- Job: a guard and carrying handle around the top of a water tank, with one hand hold on each side, at +X and −X.
- Datum: the collar's lower edge, height 0, on the tank's axis.
- Tank head: 228 mm across, with a shoulder of 30 mm radius that starts 10.8 mm below the datum. It must centre the collar, which is then TIG-welded to it.
- Inside: a valve lever sweeps out to 107 mm from the axis while its valve is screwed in. The air fitting to be guarded ends at height 72.
- Rim trim, bought: grips 10 mm of a 1 to 2 mm edge and adds 4 mm on top.
- Hand-hold edging, bought: grips 6 mm of the upper edge and takes 3 mm of the opening.
- Room for four fingers: at least 85 by 20 mm clear.
- Load: 235 N on one hold.
- Spilt water must run out from behind it.
- Yearly need: 3,000.

A rolled strip needs no forming die, so I cut it flat by laser from 1.5 mm 304, roll it and weld the ends. At 224 mm inside, its lower inner edge rests on the head's shoulder and centres itself, and the valve lever has 5 mm to spare.

It is 68.2 mm high. With the trim it reaches 72 mm, level with the air fitting.

The slots are 98 by 26 mm, which leaves 23 mm for the fingers under the edging. Above each slot is a 16 mm band: 10 mm for the rim trim's grip and 6 mm for the edging's. Lifted by one slot, it bends with 235 × 98 / 8 = 2.9 N·m, which gives 45 MPa. The slot's corners have a 3 mm radius.

Two notches, 8 mm wide and 7 mm high, reach the lower edge, so the gutter drains fully. The collar is painted black after welding.

CAD program (CadQuery, mm):

```python
"""Collar."""

from math import sqrt
import cadquery as cq

BODY_R = 114
SHELL_TOP = 436
KNUCKLE_R = 30
HEAD_FLANGE = 6
TOP_Z = SHELL_TOP + HEAD_FLANGE
RING_R, RING_T = 112, 1.5  # inside radius; the collar centres itself on the head's knuckle
RING_SEAT = sqrt(KNUCKLE_R**2 - (RING_R - BODY_R + KNUCKLE_R) ** 2)
COLLAR_Z = TOP_Z + RING_SEAT
RIM_Z = 525
SLOT_ANGLE, SLOT_LOW, SLOT_HIGH, SLOT_R = 50, 479, 505, 3
DRAIN_W, DRAIN_H, DRAIN_ANGLES = 8, 7, (45, 135)  # notches down to the gutter's floor
TRIM_CROWN = 4
COLLAR_H = RIM_Z - TRIM_CROWN - COLLAR_Z

slot = (
    cq.Workplane("XZ")
    .moveTo(RING_R - 1, SLOT_LOW - COLLAR_Z)
    .rect(RING_T + 2, SLOT_HIGH - SLOT_LOW, centered=False)
    .revolve(SLOT_ANGLE, (0, 0, 0), (0, 1, 0))
    .edges("%LINE and (not |Z)")
    .fillet(SLOT_R)
    .rotate((0, 0, 0), (0, 0, 1), -SLOT_ANGLE / 2)
)
drain = cq.Workplane("YZ").slot2D(2 * DRAIN_H, DRAIN_W, 90).extrude(BODY_R)

collar = cq.Workplane("XY").circle(RING_R + RING_T).circle(RING_R).extrude(COLLAR_H)
for angle in (0, 180):
    collar = collar.cut(slot.rotate((0, 0, 0), (0, 0, 1), angle))
for angle in DRAIN_ANGLES:
    collar = collar.cut(drain.rotate((0, 0, 0), (0, 0, 1), angle))

result = collar
```
